Electricians read a socket's voltage, current and connection data from its side, with the cover locked. The label carries that text for the life of the socket, through rain, sun and wiping.

- It lies on a round nylon barrel 90 mm across, centred at 9 o'clock and 28 mm behind the mouth.
- The locked cover's ring hides the first 14.3 mm behind the mouth.
- A shallow moulded oval begins 62.5 mm behind the mouth and must stay clear.
- All the text should be readable from one side, without walking round the barrel.
- 10,000 are needed a year.

The ring's edge is 13.7 mm from the label's centre, so a label 23 mm high keeps 2.2 mm clear of it and stays well away from the oval. Round the barrel it spans 34°, about 26.7 mm. Its ends then turn only 17° away from the reader.

Polyester film stands water and wiping better than paper. At 0.2 mm it bends easily to the 45 mm radius, and it curves one way only, so it lies flat without creases. It is die-cut from printed self-adhesive film. The corners are rounded to 2 mm, because a sharp corner is the first place to lift when the barrel is wiped.

The part in build123d (millimetres):

```python
"""Label, drawn at 3 o'clock (+X) with z = 0 at its centre and Z toward the mouth; it is turned to 9 o'clock on the barrel."""

from math import radians, sin
from build123d import *

BARREL_R = 45
SEAM_R = 54.5
FOOT_R = SEAM_R - 0.3
LABEL_ARC = 34
LABEL_WIDTH = 23
LABEL_THICK = 0.2
LABEL_CORNER = 2

with BuildPart() as label:
    with BuildSketch(Plane.YZ):
        RectangleRounded(2 * BARREL_R * sin(radians(LABEL_ARC / 2)), LABEL_WIDTH, LABEL_CORNER)
    extrude(amount=FOOT_R)
    Cylinder(BARREL_R + LABEL_THICK, 2 * LABEL_WIDTH, rotation=(0, 0, 180), mode=Mode.INTERSECT)
    Cylinder(BARREL_R, 2 * LABEL_WIDTH, rotation=(0, 0, 180), mode=Mode.SUBTRACT)

result = label.part
```
